Design the right half of a survey drone's outer fuselage, 150 a year. Measure x aft from the nose, z from the ground, y from the centre plane.

- Inside: batteries at x 382 to 593, z 197 to 333, out to y 92. Frames at x 27, 366, 594, 890, 1165 and 1253.
- Wing joint at y 150: nose x 560, trailing edge x 926 at z 292, 13% thick, 2° incidence.
- Tail joint at x 1255: 124 wide, z 211 to 335.
- Hatch sills: from x 103, z 269, 392 long, rising 10.5°; from 533, 383, 331 long, falling 4.8°; from 630, 172, 236 long, rising 5.4°. Away from the sill, the first hatch's ends spread by 2° in front and 24° behind, the others' by 12°; the sill corners have radii of 24, 10 and 10.
- A leg is put in from the side. Its root, 20 x 30 in section, passes centred on x 432, z 169, raked 20° with the foot forward.
- Latch, 55 x 28, ahead of the tail joint at z 285; keepers, 20 x 28, on the wing root at x 640 and 841.
- Antenna stalk, 14 across, on the crown at x 1189.
- Nose tray, held by four 2.9 mm screws a side: at x 170 and 249, each at z 231 and 239.
- Pitot bush, 10 across, through the nose at z 241; its flange takes up x 0 to 2.9.

The tail pushes forward with 80 N. Rain and sun.

The shape curves both ways and blends into a wing root, and 150 a year won't pay for a mould in steel. So I form it from polycarbonate sheet over a plug, and trim the openings on a router. Sun turns bare polycarbonate yellow and brittle, so the outside is painted white, with a paint that doesn't craze it.

The half is open along the centre plane and nothing undercuts. The wing root tapers by 2.6° a side more than the wing does, so that it comes off the plug. As the wing rises outward, that leaves about 1.8° on the upper face and 4° on the lower. Its trailing edge is blunt and round, because sheet won't form into a sharp one, and a 10 mm fillet blends it into the body.

The wall is drawn as an even 1.2 mm. The half has about 1.7 times the area of its opening on the centre plane, so 1.2 mm sheet would end at 0.7 mm. It takes 2 mm sheet, which ends at 1.2 mm on average and thinner on the steep faces. Beside the latch's window this half alone has about 200 mm² of section, so 80 N gives 0.4 MPa. Stiffness between frames matters more than strength.

The leg's slot clears its root by 0.8 mm all round as it goes in. Once fitted, the leg fills only about 10 of the slot's 31.6 mm where it crosses the sloping skin, so two thirds of the slot stays open. It faces down and outward, so little rain falls straight in, but water that runs down the side can get in, and so can spray from the ground. Once the leg is bolted in, weatherproof tape from the skin to the leg must close the rest. The skin stops 0.3 mm short of the tail joint, so the frames behind meet first. The edge on the centre plane leaves room for a glue line to the other half.

The model, in FreeCAD:

```python
"""Right fuselage skin."""

import math
import FreeCAD as App
import Part
from FreeCAD import Vector

LENGTH = 1830
BOND = 0.1  # glue line under a skin
HULL = ((3, 249, 233, 8), (15, 264, 225, 19), (45, 292, 208, 40), (110, 335, 182, 73), (220, 374, 158, 106), (380, 398, 144, 125), (560, 400, 148, 125),
        (740, 387, 163, 112), (930, 366, 182, 92), (1100, 348, 199, 75), (1255, 335, 211, 62), (1450, 322, 224, 48), (1650, 313, 234, 39), (LENGTH, 309, 239, 35))
OVAL = ((0, 1), (0.68, 1), (1.26, 0.66), (1.26, -0.66), (0.68, -1), (0, -1))  # poles of half a section, in half widths and half heights
HULL_WALL = 1.2
TAIL_JOINT = 1255
SEAM = 0.6
ROOT_DRAFT, ROOT_BLUNT, ROOT_FILLET = 2.6, 8, 10  # the sheet needs a round trailing edge to form over
ROOT_FLARE = ((55, 10, 60, 1.2), (75, 6, 34, 1.13), (95, 3, 13, 1.06), (112, 1, 3.5, 1.02), (130, 0, 0, 1), (140, 0, 0, 1), (149.4, 0, 0, 1))  # y, more chord ahead and behind, thickness
FRONT_HATCH = ((103, 269), 10.5, 392, 2, 24, 24)
CENTRE_HATCH = ((533, 383), -4.8, 331, 12, 12, 10)
BELLY_HATCH = ((630, 172), 5.4, 236, 12, 12, 10)
FOIL = {1: ((0, 0), (0, 0.05), (0.17, 0.112), (0.44, 0.0952), (0.66, 0.0578), (1, 0)), -1: ((0, 0), (0, -0.028), (0.07, -0.044), (0.2, -0.044), (0.32, -0.0374), (1, 0))}
SKIN = 0.8
WING_ROOT, WING_BREAK, INCIDENCE = (150, 560, 926, 292, 1), (1450, 681, 865, 322.5, 1), 2
LEG = ((30, 0, 16), (58, 0, 16), (102, 11, 11), (139, 48, 9), (171, 110, 7.5), (204, 181, 7))
LEG_THICK, LEG_ROUND, LEG_RAKE, LEG_ROOT_X = 20, 3, 20, 434
LEG_PADDLE = (3, 22, 4, 7)
NOSE_SCREWS = (170, 249)
NOSE_SCREW_Z = (239, 231)
LATCH_X, TAIL_LATCH_Z, LATCH = (640, 841), 285, (55, 20, 28, 7)  # case length, keeper length, width, depth
ANTENNA_X = 1189
ANTENNA_STALK = 14


def fair(rows, per):
    """Rows at `per` steps between each two given ones, on a natural spline through them."""
    steps = [math.dist(a[:4], b[:4]) ** 0.7 for a, b in zip(rows, rows[1:])]
    columns = []
    for v in zip(*rows):
        bend, carry = [0.0] * len(v), [0.0] * len(v)
        for i in range(1, len(v) - 1):
            a, b = steps[i - 1], steps[i]
            pivot = 2 * (a + b) - a * carry[i - 1]
            carry[i], bend[i] = b / pivot, (6 * ((v[i + 1] - v[i]) / b - (v[i] - v[i - 1]) / a) - a * bend[i - 1]) / pivot
        for i in range(len(v) - 2, 0, -1):
            bend[i] -= carry[i] * bend[i + 1]
        columns.append([(1 - t) * v[i] + t * v[i + 1] + h * h / 6 * (((1 - t) ** 3 - 1 + t) * bend[i] + (t ** 3 - t) * bend[i + 1]) for i, h in enumerate(steps) for t in (k / per for k in range(per))] + [v[-1]])
    return list(zip(*columns))


def between(rows, x):
    """The row at x, on a straight line between its neighbours or on from the last two."""
    i = min(max(sum(r[0] <= x for r in rows) - 1, 0), len(rows) - 2)
    t = (x - rows[i][0]) / (rows[i + 1][0] - rows[i][0])
    return tuple(a + (b - a) * t for a, b in zip(rows[i], rows[i + 1]))


def lines(rows, inset=0.0):
    """Close rows (station, upper edge, lower edge, half width) of the surface that lies `inset` inside a body."""
    fine, out = fair(rows, 24), []
    for k, (x, top, bottom, half) in enumerate(fine):
        a, b = fine[max(k - 1, 0)], fine[min(k + 1, len(fine) - 1)]
        slopes = [way * (b[i] - a[i]) / (b[0] - a[0]) for i, way in ((1, 1), (2, -1), (3, 1))]
        lean = math.sin((math.atan(slopes[0]) + math.atan(slopes[1])) / 4 + math.atan(slopes[2]) / 2)
        up, down, side = (inset * min(math.hypot(1, s) - s * lean, 1.5) for s in slopes)
        out.append((x + inset * lean, top - up, bottom + down, half - side))
    return out


def bezier(poles):
    curve = Part.BezierCurve()
    curve.setPoles(poles)
    return curve


def oval(row):
    """Poles of the left half of a section, from the crown to the keel."""
    x, top, bottom, half = row
    return [Vector(x, -u * half, (top + bottom) / 2 + v * (top - bottom) / 2) for u, v in OVAL]


def stretched(poles, lo, hi):
    """The poles of the same curve, run on from lo to hi."""
    out = []
    for k in range(len(poles)):
        points = list(poles)
        for t in [hi] * k + [lo] * (len(poles) - 1 - k):
            points = [a + (b - a) * t for a, b in zip(points, points[1:])]
        out.append(points[0])
    return out


def half_loft(sections, past):
    """A solid through half sections. It ends flat on the centre plane, or, as a room to hollow another with, runs on past it."""
    sections = [stretched(s, -0.03, 1.03) if past else s for s in sections]
    wires = [Part.Wire([bezier(s).toShape(), Part.LineSegment(s[-1], s[0]).toShape()]) for s in sections]
    return Part.makeLoft(wires, True, False, False, 8)


def half_body(rows, inset=0.0, past=False, start=None, end=None):
    """The left half of a streamlined body, whole or from start to end."""
    fine = lines(rows, inset)
    picked = [r for r in fine[::8] if (start is None or r[0] > start + 3) and (end is None or r[0] < end - 8)]
    return half_loft([oval(r) for r in sorted(picked + [between(fine, x) for x in (start, end) if x is not None])], past)


def on_body(rows, x, z=None):
    """The point of a body's left side at x and a height z, or on its crown."""
    poles = oval(between(lines(rows), x))
    if z is None:
        return poles[0]
    curve = bezier(poles)
    lo, hi = 0.0, 1.0
    for _ in range(40):
        t = (lo + hi) / 2
        p = curve.value(t)
        lo, hi = (t, hi) if p.z > z else (lo, t)
    return p


def plane(origin, x_dir, z_dir):
    return App.Placement(origin, App.Rotation(x_dir, z_dir.cross(x_dir), z_dir, "ZXY"))


def hull_seat(x, z=None):
    """A plane that lies on the fuselage's skin, z outward and x aft."""
    p = on_body(HULL, x, z)
    aft = on_body(HULL, x + 1, z) - on_body(HULL, x - 1, z)
    if z is None:
        across = Vector(0, 1, 0)
    else:
        across = on_body(HULL, x, z + 0.5) - on_body(HULL, x, z - 0.5)
    normal = aft.cross(across).normalize()
    middle = sum(between(lines(HULL), x)[1:3]) / 2
    return plane(p, aft, normal if normal.dot(p - Vector(x, 0, middle)) > 0 else normal * -1)


def foil(station, up, out=0.0):
    """Poles of one side of an aerofoil on the left, nose first, `out` above the inside of the skin."""
    y, nose, trail, z, share = station
    chord, rise = trail - nose - SKIN, math.tan(math.radians(INCIDENCE))
    moves = ((1, 0), (1, 0.8), (0.2, 1.05), (0, 1), (0, 1), (0, 1))
    points = [(nose + SKIN + u * chord - out * a, v * chord * share + up * out * b) for (u, v), (a, b) in zip(FOIL[up], moves)]
    return [Vector(x, -y, z + h + (trail - x) * rise) for x, h in points]


def foil_edges(poles, back=False):
    if back:
        return [Part.LineSegment(poles[5], poles[4]).toShape(), bezier(poles[4::-1]).toShape()]
    return [bezier(poles[:5]).toShape(), Part.LineSegment(poles[4], poles[5]).toShape()]


def station_at(y):
    return between((WING_ROOT, WING_BREAK), abs(y))


def skin_z(x, y, up, out=0.0):
    """Height of the inside of a skin, or of a surface `out` beyond it, at x and y."""
    poles = foil(station_at(y), up, out)
    curve = bezier(poles[:5])
    points = [curve.value(k / 60) for k in range(61)] + [poles[5]]
    return between([(p.x, p.z) for p in points], x)[1]


def stub_station(y, ahead=0, behind=0, share=1):
    _, nose, trail, z, _ = station_at(y)
    behind += ROOT_BLUNT - 4
    return y, nose - ahead + HULL_WALL - SKIN, trail + behind, z - behind * math.tan(math.radians(INCIDENCE)), share * 0.965


def root_stub(inset=0.0):
    """The wing root that flares out of the fuselage's left side; its room runs on past its end."""
    sections = []
    for k, row in enumerate(ROOT_FLARE):
        y = row[0] + (inset > 0 and k == len(ROOT_FLARE) - 1)
        out = HULL_WALL + 0.3 - inset + (ROOT_FLARE[-1][0] - row[0]) * math.tan(math.radians(ROOT_DRAFT))
        top, bottom = [foil(stub_station(y, *row[1:]), up, out) for up in (1, -1)]
        for side in (top, bottom):
            side[5] = side[5] + (side[4] - side[5]).normalize() * ROOT_BLUNT
        reach = 0.62 * (top[5] - bottom[5]).Length
        heel = [top[5], *[side[5] + (side[5] - side[4]).normalize() * reach for side in (top, bottom)], bottom[5]]
        sections.append(Part.Wire([*foil_edges(top), bezier(heel).toShape(), *foil_edges(bottom, True)]))
    return Part.makeLoft(sections, True, False, False, 8)


def side_prism(face, near=-200, far=200):
    """An outline drawn in x and z, run across the aircraft."""
    return face.translated(Vector(0, near, 0)).extrude(Vector(0, far - near, 0))


def rounded(corners, radius):
    """A polygon with rounded corners."""
    arcs = []
    for before, p, after in zip(corners[-1:] + corners[:-1], corners, corners[1:] + corners[:1]):
        a, b = (before - p).normalize(), (after - p).normalize()
        half = a.getAngle(b) / 2
        reach = radius / math.tan(half)
        middle = p + (a + b).normalize() * (radius / math.sin(half) - radius)
        arcs.append((p + a * reach, middle, p + b * reach))
    edges = []
    for arc, following in zip(arcs, arcs[1:] + arcs[:1]):
        edges += [Part.Arc(*arc).toShape(), Part.LineSegment(arc[2], following[0]).toShape()]
    return Part.Face(Part.Wire(edges))


def bore(place, d, depth=12):
    """A round hole both ways from a plane."""
    return Part.makeCylinder(d / 2, 2 * depth, place.multVec(Vector(0, 0, -depth)), place.Rotation.multVec(Vector(0, 0, 1)))


def side_view(place, points):
    """Points of a plane, seen from the side."""
    return [Vector(p.x, 0, p.z) for p in (place.multVec(Vector(*q)) for q in points)]


def hatch_plane(hatch):
    """On a hatch's sill at its front end: x along the sill, z outward."""
    (x, z), rise = hatch[:2]
    along = Vector(math.cos(math.radians(rise)), 0, math.sin(math.radians(rise)))
    return plane(Vector(x, 0, z), along, along.cross(Vector(0, -1 if hatch is BELLY_HATCH else 1, 0)))


def hatch_outline(hatch):
    """A hatch's outline from the side."""
    _, _, length, front, rear, radius = hatch
    high = 150 if hatch is FRONT_HATCH else 60
    a, b = (math.tan(math.radians(v)) * high for v in (front, rear))
    return rounded(side_view(hatch_plane(hatch), [(0, 0, 0), (length, 0, 0), (length + b, 0, high), (-a, 0, high)]), radius)


LEG_DOWN = Vector(-math.sin(math.radians(LEG_RAKE)), 0, -math.cos(math.radians(LEG_RAKE)))
LEG_PLANE = plane(Vector(LEG_ROOT_X, 0, -LEG_DOWN.z * (LEG[-1][1] + LEG[-1][2] / 2 - LEG_ROUND) + LEG_ROUND - LEG_DOWN.x * (LEG_THICK / 2 - LEG_ROUND)),
                  Vector(0, -1, 0), LEG_DOWN.cross(Vector(0, -1, 0)))


def latch_planes():
    """On the joint line of each left latch: x toward its case, z out of the skin."""
    planes, root = [], WING_ROOT[0]
    for x in LATCH_X:
        at = lambda dx, dy: Vector(x + dx, -root - dy, skin_z(x + dx, root + dy, 1, SKIN))
        outboard = Vector(0, -1, at(0, 1).z - at(0, 0).z)
        planes.append(plane(at(0, 0), outboard, outboard.cross(at(1, 0) - at(-1, 0))))
    seat = hull_seat(TAIL_JOINT, z=TAIL_LATCH_Z)
    return planes + [plane(seat.Base, seat.Rotation.multVec(Vector(-1, 0, 0)), seat.Rotation.multVec(Vector(0, 0, 1)))]


PARTING = 0.9 * BOND  # leaves the glue line between two halves


def leg_slot():
    """Lets the leg's root pass, which is deeper than the rest of the leg."""
    top, bottom = LEG[0][2] / 2 + 0.8, -LEG_PADDLE[1] - 0.8
    return rounded(side_view(LEG_PLANE, [(0, v, w * (LEG_THICK / 2 + 0.8)) for v, w in ((top, -1), (top, 1), (bottom, 1), (bottom, -1))]), 3.5)


def tail_latch_window(start, end):
    half = LATCH[2] / 2 + 0.7
    return rounded(side_view(latch_planes()[2], [(x, y, -1.6) for x, y in ((start, -half), (end, -half), (end, half), (start, half))]), 2.6)


def keeper_window(latch):
    half = LATCH[2] / 2 + 0.5
    return rounded(side_view(latch, [(0, y, z) for y, z in ((-half, -6), (half, -6), (half, 9), (-half, 9))]), 2.6)


KEEPER_FLOOR = WING_ROOT[0] - LATCH[1] - 0.6


def nose_seats():
    return [hull_seat(x, z=z) for x in NOSE_SCREWS for z in NOSE_SCREW_Z]


def with_wing_root(hull, inset=0.0):
    """The left half of the hull, blended into its wing root."""
    body = hull.fuse(root_stub(inset)).Solids[0]
    # the seam between hull and root lies wholly between the root's two ends
    seam = [e for e in body.Edges if e.Vertexes and all(-149 < v.Y < -ROOT_FLARE[0][0] for v in e.Vertexes)]
    return body.makeFillet(ROOT_FILLET + inset, seam)


def fuselage_half():
    outside = with_wing_root(half_body(HULL, end=TAIL_JOINT - SEAM / 2))
    room = with_wing_root(half_body(HULL, HULL_WALL, True, HULL[0][0] - 1, TAIL_JOINT + 1), HULL_WALL)
    skin = outside.common(Part.makeBox(LENGTH, 200, 600, Vector(-50, -200 - PARTING, 0)))
    skin = skin.cut(room)
    openings = [side_prism(hatch_outline(h)) for h in (FRONT_HATCH, CENTRE_HATCH, BELLY_HATCH)]
    windows = [side_prism(leg_slot()), side_prism(tail_latch_window(-8, LATCH[0] + 0.5)), bore(hull_seat(ANTENNA_X), ANTENNA_STALK + 1)]
    keepers = [side_prism(keeper_window(latch), -200, -KEEPER_FLOOR) for latch in latch_planes()[:2]]
    for tool in openings + windows + keepers + [bore(seat, 3.2) for seat in nose_seats()]:
        skin = skin.cut(tool)
    return skin


left = fuselage_half()

result = left.mirror(Vector(0, 0, 0), Vector(0, 1, 0))
Part.show(result)
```
